We need the floor of a bench exhibit that weighs up to 5 kg. Measured from its centre, two support blocks stand on top at x = ±46 mm, each 46 mm long and 70 mm wide. Each is held from below by M4 screws at y = ±25 mm, and an M4 adjusting screw at y = 0 must be reached with a key from below. Four M4 threaded feet with 9 mm washers stand at x = ±80, y = ±50 mm. The exhibit has a space of 220 x 220 mm, indoors, with some splashed water. Ten are needed a year.

The plate carries a small load and needs only holes, so it is laser-cut from 4 mm acrylic sheet in one setting, with no tool to pay for. Water doesn't harm it.

The outline is 175 x 115 mm. That puts the foot holes 7.5 mm from each edge, so the 9 mm washers lie fully on the plate. All ten holes are 4.5 mm, which gives the M4 screws room for small errors in the blocks.

At 5 kg each pair of feet carries 25 N, 34 mm outside the block screws. That bends the plate with 850 N mm. Across the row of three holes 101 mm of width is left, so the stress is about 3 MPa, low for acrylic. The corners have a 1 mm radius.

The part in build123d (millimetres):

```python
"""Base plate."""

from build123d import *

CLEAR = {3: 3.4, 4: 4.5}
BASE_L, BASE_W, BASE_T, BASE_R = 175, 115, 4, 1
FOOT_X = 80
FOOT_Y = 50
CRADLE_X = 46
CRADLE_SCREW_Y = 25

with BuildPart() as base:
    with BuildSketch():
        RectangleRounded(BASE_L, BASE_W, BASE_R)
        with GridLocations(2 * FOOT_X, 2 * FOOT_Y, 2, 2):
            Circle(CLEAR[4] / 2, mode=Mode.SUBTRACT)
        with GridLocations(2 * CRADLE_X, CRADLE_SCREW_Y, 2, 3):
            Circle(CLEAR[4] / 2, mode=Mode.SUBTRACT)
    extrude(amount=BASE_T)

result = base.part
```
